Needed: four vertical shafts a year, each turning one rover wheel's leg. Heights are from the worm's axis, up positive.

- Bearings: 15 x 32 x 9 at -25 to -16, located both ways; 12 x 24 x 6 at 17.5 to 23.5, with an M10 x 0.75 locknut, 5.2 thick, above it.
- Worm wheel: bore 12, 4 mm keyway, -12.5 to 14, with a 3.5 mm spacer at each end.
- Leg flange: bore 15, 5 mm keyway, -51 to -33, held up by a washer and M6 screw.
- A fixed cap with a 21 mm bore surrounds the shaft between flange and lower bearing.
- A potentiometer's 4 mm shaft with a flat comes down to 29. It must turn with this shaft without play. With the wheel straight ahead, a tool reaches it at 32 from the side opposite the flange's keyway. The ceiling is at 35.

Steering torque peaks at 8 N m. A knock puts 250 N straight back on the wheel at ground level, -226. Sandy surroundings.

The knock decides the material. It puts 250 N x 205 mm = 51 N m on the lower bearing and 46 N m on the step where the shaft drops to 12 mm. That section's modulus is 170 mm³, so it sees 271 MPa. I use 420 stainless, turned and milled soft, then hardened, with the seats ground.

Diameters fall from a 20 mm collar, so everything slides on from an end. The collar separates flange and lower bearing and clears the cap by 0.5 mm. Above it come 15, 12 and 10 mm; below it, 15 mm for the flange. That end stops 0.5 mm short of the flange's seat, so the washer pulls on the flange and not on the shaft.

The locknut clamps bearings, spacers and worm wheel in one stack. The top is 8.8 mm, so the nut passes over it. A reamed 4 mm bore takes the potentiometer, and an M3 set screw presses on its flat.

CAD program (build123d, mm):

```python
"""Steering shaft."""

from collections import namedtuple
from math import dist
from build123d import *

PITCH = {2: 0.4, 2.5: 0.45, 3: 0.5, 4: 0.7, 5: 0.8, 6: 1, 12: 1.5, 16: 1.5}
CLEAR = {2: 2.4, 2.5: 2.9, 3: 3.4, 4: 4.5, 5: 5.5, 6: 6.6}
SUNK = 2.24  # head of an ISO 10642 screw, in diameters
SLIP = 0.04  # half of it comes off the 15 mm end that carries the flange
X = Vector(1, 0, 0)
Z = Vector(0, 0, 1)
BELOW = (Align.CENTER, Align.CENTER, Align.MAX)
Holes = namedtuple("Holes", "kind size depth out points")


def mouths(holes):
    return [Plane(origin=p, z_dir=holes.out).location for p in holes.points]


def cut_holes(*chart):
    for holes in chart:
        kind, size, depth = holes[:3]
        with Locations(*mouths(holes)):
            Cylinder((CLEAR[size] if kind in ("clear", "sunk") else size) / 2, depth, align=BELOW, mode=Mode.SUBTRACT)
            if kind == "tap":
                Cylinder((size - PITCH[size]) / 2, depth + 3 * PITCH[size], align=BELOW, mode=Mode.SUBTRACT)
            if kind == "sunk":
                Cone(size / 2, SUNK * size / 2, (SUNK - 1) * size / 2, align=BELOW, mode=Mode.SUBTRACT)


def outline(*steps):
    """(radius, z) along cylinders (diameter, from z, to z, chamfer at from, chamfer at to); a bore's chamfers are negative."""
    points = []
    for d, z0, z1, *edges in steps:
        c0, c1 = edges or (0, 0)
        points += [(d / 2 - c0, z0), (d / 2, z0 + abs(c0)), (d / 2, z1 - abs(c1)), (d / 2 - c1, z1)]
    return [p for k, p in enumerate(points) if k == 0 or dist(p, points[k - 1]) > 1e-6]


def half_section(outer, inner=None):
    with BuildSketch(Plane.XZ) as section:
        with BuildLine():
            Polyline(*outer, *(inner or [(0, outer[0][1]), (0, outer[-1][1])])[::-1], close=True)
        make_face()
    return section.sketch


def turned(outer, inner=None):
    revolve(half_section(outer, inner), Axis.Z)


def cut_section(points):
    with BuildSketch(Plane.XZ) as section:
        with BuildLine():
            Polyline(*points, close=True)
        make_face()
    revolve(section.sketch, Axis.Z, mode=Mode.SUBTRACT)


def cut_groove(d, floor_d, z0, z1):
    cut_section([(d / 2, z0), (floor_d / 2, z0), (floor_d / 2, z1), (d / 2, z1)])


KEY_DEPTH = {3: (1.8, 1.4), 4: (2.5, 1.8), 5: (3, 2.3)}
Key = namedtuple("Key", "shaft width length z")


def key_plane(key):
    return Plane(origin=(key.shaft / 2 - KEY_DEPTH[key.width][0], 0, key.z), x_dir=Z, z_dir=X)


def cut_keyseat(key):
    with BuildSketch(key_plane(key)) as seat:
        SlotOverall(key.length, key.width)
    extrude(seat.sketch, key.width, mode=Mode.SUBTRACT)


HEAD_H = 50
HEAD_TOP = HEAD_H / 2
ROOM_HIGH = 17.5
LOWER_BEARING, UPPER_BEARING = (15, 32, 9), (12, 24, 6)  # 6002 and 6901
LOWER_TOP = LOWER_BEARING[2] - HEAD_TOP
BLOCK_H = 14
POT_SHAFT = 4
POT_REACH = 4.5
POT_SET = 7
POT_BORE_DEPTH = 6.5
STOP_CAP_T = 7
FLANGE_TOP = -HEAD_TOP - STOP_CAP_T - 1
FLANGE_SEAT = -51
FLANGE_KEY, WORM_WHEEL_KEY = Key(15, 5, 14, -42), Key(12, 4, 18, 1)
SHAFT_NUT_Z = ROOM_HIGH + UPPER_BEARING[2]
BLOCK_TOP = HEAD_TOP + BLOCK_H
SHAFT_TOP, SHAFT_NECK, SHAFT_NECK_Z = BLOCK_TOP - POT_REACH, 8.8, SHAFT_NUT_Z + 6.2
STEER_SHAFT_OUT = outline((15 - SLIP / 2, FLANGE_SEAT + 0.5, FLANGE_TOP, 0.8, 0), (20, FLANGE_TOP, -HEAD_TOP, 0.3, 0.3), (15, -HEAD_TOP, LOWER_TOP - 0.2, 0, 0.5),
                          (12, LOWER_TOP - 0.2, SHAFT_NUT_Z - 1.8, 0, 0.5), (10, SHAFT_NUT_Z - 1.8, SHAFT_NECK_Z, 0, 0.6), (SHAFT_NECK, SHAFT_NECK_Z, SHAFT_TOP, 0, 0.3))
STEER_SHAFT_GROOVE = (10, SHAFT_NECK, SHAFT_NUT_Z - 1.8, SHAFT_NUT_Z - 0.3)
STEER_SHAFT_HOLES = [Holes("tap", 6, 14, -Z, [(0, 0, FLANGE_SEAT + 0.5)]), Holes("ream", POT_SHAFT, POT_BORE_DEPTH, Z, [(0, 0, SHAFT_TOP)]),
                     Holes("nut", 3, SHAFT_NECK / 2, -X, [(-SHAFT_NECK / 2, 0, BLOCK_TOP - POT_SET)])]

with BuildPart() as shaft:
    turned(STEER_SHAFT_OUT)
    cut_groove(*STEER_SHAFT_GROOVE)
    cut_keyseat(FLANGE_KEY)
    cut_keyseat(WORM_WHEEL_KEY)
    cut_holes(*STEER_SHAFT_HOLES)

result = shaft.part
```
